One of two identical levers that cross on a rivet to form the head of folding pliers; the second is turned over about the nose line. Datum: rivet axis, nose toward -x, lap plane z = 0.
- Rivet 6.96 mm, with 90° heads 8.8 mm across, flush over 7.4 mm.
- Handle pivot at (15, 8): 4.94 mm barrel, walls 8.7 mm apart. The handle swings from 5° off the x axis until it lies over the nose. Its 1.2 mm spring leaf, free 5.2 mm from the pivot axis, ends 2.5 mm along the handle. The jaw must hold the handle at both ends and stop it when open, against 2,660 N from the leaf.
- Cutter, 2 mm thick, 0.05 mm behind the lap plane: foot at y = -9.3, nose underside at y = -3.1, M2.5 screw at (-14.2, -5.5). It pushes with 1,900 N.
- Folded, it lies between blades 8 mm apart.
- Tips open 25 mm; grips nuts, crimps terminals.
- 400,000 a year, carried wet.

Teeth, cam, crimping notch and cutter wall in one piece, 400,000 times a year, point to an investment casting in stainless 420, hardened. On the lap side, only a 15.5 mm pad round the rivet and a 7.4 x 5.4 mm cutter seat are ground; the rest stands 0.3 mm back.

The nose is 50 mm long and thins from 7.4 to about 2.4 mm at the tip. Its fine teeth gape 0.3° toward the rear, so the tips meet first. An oval grip behind them takes nuts. A horn meets the other jaw at 35°, which opens the tips 30 mm.

The cutter's foot bears on a wall with an R0.35 root, and its nose on a ledge, so the screw only retains it.

Round the handle pivot, the tang is a cam of 6.27 mm radius with seats at 5.5 mm. It bends the leaf 0.55 mm on the rim and 0.3 mm in the seats. A shoulder catches the leaf's end when the handle is open.

The model, in CadQuery:

```python
"""Jaw."""

import cadquery as cq
from math import cos, hypot, radians, sin, sqrt, tan

NOSE, HEAD_T, TIP_T, TANG_T, PAD_T = 50, 7.4, 2.2, 6.2, 8.7
BOSS_X, BOSS_Y, FLANK = 8.6, 10.8, 11.2
RECESS_R, RECESS_W, RECESS_ARC, RECESS_DEPTH = 6.6, 2.2, 150, 0.35
LAP_R, LAP_PLAY, LAP_RELIEF, JAW_OPENING, HORN = 11.8, 0.015, 0.3, 35, 4.4
THRUST_D, SEAT_AT, SEAT = 15.5, (-13.2, -6), (7.4, 5.4)  # ground pads round the rivet and under the insert
SHEAR_GAP = 0.05  # each insert stands this far back from the lap plane, so that the edges pass
JAW_PIVOT, JAW_BORE, PAD_D = (15, 8), 5, 9
CAM_SEAT, CAM_LOBE, CAM_RAMP = 5.5, 3, 0.45  # the handle's tail springs over the tang's rim into a seat at each end
CAM_R = hypot(CAM_SEAT, CAM_LOBE)
FINE_TEETH, FINE_PITCH, FINE_DEPTH, FINE_GAPE = 14, 1.4, 0.35, 0.3  # they gape toward the rear, so that the tips meet first
OVAL_GRIP = [(-29.5, -1.7), (-28.6, -1.1), (-27.4, -2.6), (-26.4, -1.8), (-25.2, -3.2), (-24.1, -2.3), (-23, -3.5), (-22, -2.7)]
LEDGE = -3.1  # the insert's nose lies on it, so that a cut at the front can't tip the insert
THROAT = [(-21, LEDGE), (-16, LEDGE, 2), (-14, -2.4, 2), (-11.5, -3.2, 2), (-8.6, -3.2, 1.2), (-8.5, -0.4)]
CHEEK = [(0, -FLANK), (-9, -FLANK), (-18.6, -10.6, 1), (-19.8, -9.3, 1), (-NOSE, -1.7, 0.4)]
POCKET_WALL = -9.3
POCKET = [(-7.5, -12), (2, -12), (2, 0), (-19.3, 0), (-19.3, POCKET_WALL, 3.5), (-7.5, POCKET_WALL, 0.7)]
POCKET_ROOT_R = LAP_RELIEF + SHEAR_GAP  # it ends at the insert's face
CRIMPER = [(15.2, 0.7, 0.5), (13.6, 2.2, 1.2), (12.2, 0.3, 0.3), (7, 0.3)]
RIVET_HEAD = 9.1
RIVET_D = 7
INSERT_SCREW = (-14.2, -5.5)
THREAD = 2.5
SHEET = 1.2
OPEN = 5
WEB_START = 2.5


def profile(corners, plane="XY", z=0):
    """A closed outline; a corner's third number is its radius. The first corner is sharp."""
    points = [cq.Vector(c[0], c[1]) for c in corners]
    path = cq.Workplane(plane, origin=(0, 0, z)).moveTo(*corners[0][:2])
    for i in range(1, len(corners)):
        corner = points[i]
        if len(corners[i]) < 3:
            path = path.lineTo(corner.x, corner.y)
            continue
        radius = corners[i][2]
        back = (points[i - 1] - corner).normalized()
        ahead = (points[(i + 1) % len(points)] - corner).normalized()
        half = back.getAngle(ahead) / 2
        start = corner + back * (radius / tan(half))
        middle = corner + (back + ahead).normalized() * (radius / sin(half) - radius)
        end = corner + ahead * (radius / tan(half))
        path = path.lineTo(start.x, start.y).threePointArc((middle.x, middle.y), (end.x, end.y))
    return path.close()


def turned(point, angle):
    (x, y), a = point, radians(angle)
    return x * cos(a) - y * sin(a), x * sin(a) + y * cos(a)


def on_tang(angle, *points):
    """Places on a handle that stands at this angle, as the jaw sees them."""
    return [(JAW_PIVOT[0] + x, JAW_PIVOT[1] + y) for x, y in (turned(point, angle) for point in points)]


def lap_pads(stock=0):
    """The thrust face round the rivet, and the seat of the insert."""
    thrust = cq.Workplane(origin=(0, 0, LAP_PLAY - stock)).circle(THRUST_D / 2).extrude(1 + stock)
    seat = (
        cq.Workplane(origin=(*SEAT_AT, -SHEAR_GAP - stock))
        .rect(*SEAT)
        .extrude(1 + stock)
        .edges("|Z")
        .fillet(0.5)
    )
    return thrust.union(seat)


fine = [(x - NOSE, -0.05 - x * tan(radians(FINE_GAPE)) - (0 if i % 2 else FINE_DEPTH))
        for i in range(2 * FINE_TEETH) for x in [0.4 + i * FINE_PITCH / 2]]
horn = turned((-HORN, FLANK), -JAW_OPENING)  # lies flat on the other jaw's flank when wide open
# Open, the lobe presses the tail onto the shoulder; folded, the tail's end lies behind a ramp
crest = WEB_START - CAM_RAMP
folded = on_tang(180, (4.5, 0.05 - CAM_SEAT), (WEB_START, -CAM_SEAT), (crest, -sqrt(CAM_R ** 2 - crest ** 2)))
unfolded = on_tang(OPEN, (CAM_LOBE, -CAM_SEAT), (WEB_START, -CAM_SEAT), (WEB_START, -CAM_SEAT - SHEET - 0.1))

# nose and boss
nose = profile([(-NOSE, 0), (0.2 - NOSE, 0), *fine, *OVAL_GRIP, *THROAT, (0, 0), *CHEEK]).extrude(HEAD_T / 2, both=True)
boss = cq.Workplane().center(0, BOSS_Y - FLANK).ellipse(BOSS_X, BOSS_Y).extrude(HEAD_T / 2, both=True)
jaw = nose.union(boss)

# the nose thins toward its tip
thinning = profile(
    [(-NOSE - 1, TIP_T / 2), (-18, HEAD_T / 2, 150), (-8, HEAD_T / 2), (-8, HEAD_T), (-NOSE - 1, HEAD_T)], "XZ"
).extrude(2 * FLANK, both=True)
jaw = jaw.cut(thinning).cut(thinning.mirror("XY"))

# tang
tang = profile([(0, 9.5), horn, *folded, *unfolded, *CRIMPER]).extrude(TANG_T / 2, both=True)
cam = (
    cq.Workplane()
    .moveTo(*folded[-1])
    .threePointArc(*on_tang(90, (0, -CAM_R)), unfolded[0])
    .close()
    .extrude(TANG_T / 2, both=True)
)
pivot = cq.Workplane().center(*JAW_PIVOT)
jaw = (
    jaw.union(tang.union(cam))
    .union(pivot.circle(PAD_D / 2).extrude(PAD_T / 2, both=True))
    .cut(cq.Workplane().center(*JAW_PIVOT).circle(JAW_BORE / 2).extrude(PAD_T, both=True))
)

# lap and insert pocket
lap = cq.Workplane(origin=(0, 0, LAP_RELIEF)).circle(LAP_R).extrude(-HEAD_T)
horn_room = (
    cq.Workplane(origin=(0, 0, LAP_RELIEF))
    .center(-HORN, FLANK / 2)
    .rect(2 * HORN, FLANK)
    .extrude(-HEAD_T)
    .rotate((0, 0, 0), (0, 0, 1), -JAW_OPENING)
)
pocket = profile(POCKET, z=LAP_RELIEF).extrude(-HEAD_T)
jaw = jaw.cut(lap.union(horn_room).union(pocket))
pocket_root = cq.selectors.BoxSelector((-20, -11, LAP_RELIEF - 0.1), (-7.4, -4, LAP_RELIEF + 0.1))
jaw = jaw.edges(pocket_root).fillet(POCKET_ROOT_R)
jaw = jaw.union(lap_pads())

# curved recess in the boss
inner, outer, sweep = RECESS_R - RECESS_W / 2, RECESS_R + RECESS_W / 2, RECESS_ARC / 2
recess = (
    cq.Workplane(origin=(0, 0, HEAD_T / 2))
    .moveTo(*turned((-outer, 0), -sweep))
    .threePointArc((-outer, 0), turned((-outer, 0), sweep))
    .threePointArc(turned((-RECESS_R, -RECESS_W / 2), sweep), turned((-inner, 0), sweep))
    .threePointArc((-inner, 0), turned((-inner, 0), -sweep))
    .threePointArc(turned((-RECESS_R, RECESS_W / 2), -sweep), turned((-outer, 0), -sweep))
    .close()
    .extrude(-RECESS_DEPTH)
)
jaw = jaw.cut(recess)

top = cq.Workplane(origin=(0, 0, HEAD_T / 2))
jaw = jaw.copyWorkplane(top).pushPoints([(0, 0)]).cskHole(RIVET_D, RIVET_HEAD, 90)
jaw = jaw.copyWorkplane(top).pushPoints([INSERT_SCREW]).hole(THREAD)

result = jaw
```
